- Purpose: take charging current from a dock's sprung finger and pass it to a lead inside an outdoor robot.
- Current: 10 A at 36.5 V.
- It passes through a plastic insulator 14 mm thick, in an 8.2 mm hole. The hole's outer mouth has a seat 13 mm across and 1.6 mm deep for a sealing ring of 2 mm cord.
- The insulator is 44 mm high, and a second contact sits 70 mm away.
- The finger's tip is 8 mm across and may land 10 mm off centre in any direction.
- Inside, the lead ends in a ring lug with an 8 mm eye. It must come off without loosening the contact.
- Rain and daily docking. Two per robot, 120 a year.

An 8 mm tip landing 10 mm off centre needs a flat face of at least 14 mm radius. The head is 34 mm across with a 2 mm chamfer, which leaves 15 mm. It still fits the 44 mm insulator, and leaves 36 mm between the two live heads. The chamfer lets a finger slide on from the side.

I turn head and stud in one piece from C360 brass, so there is no joint in the current's path. Nickel plating keeps the face from tarnishing.

The flat back of the head covers the seat and squeezes the sealing ring. The stud is 8 mm and 32 mm long. Behind the 14 mm insulator come a 2 mm washer, a 6.8 mm nut that holds the contact, then the lug and a 4 mm nut of its own. That leaves 5.2 mm for the lug and the stud's end. The M8 thread starts 12 mm from the head, just inside the insulator, so the first nut can always tighten.

CAD program (FreeCAD, mm):

```python
"""Dock contact."""

import FreeCAD as App
import Part
from FreeCAD import Vector

DOCK_STUD = 32


def turned_section(*points):
    """Half the section of a turned piece, from (diameter, z) corners; a third number chamfers that corner."""
    flat = [Vector(p[0] / 2, 0, p[1]) for p in points]
    path = []
    for k, point in enumerate(points):
        near = (flat[k - 1], flat[(k + 1) % len(flat)])
        path += [flat[k] + (n - flat[k]).normalize() * point[2] for n in near] if len(point) > 2 else [flat[k]]
    return Part.Face(Part.makePolygon(path + [path[0]]))


section = turned_section((0, 10), (34, 10, 2), (34, 0, 0.5), (8, 0), (8, -DOCK_STUD, 0.8), (0, -DOCK_STUD))
contact = section.revolve(Vector(0, 0, 0), Vector(0, 0, 1), 360)

result = contact
Part.show(result)
```
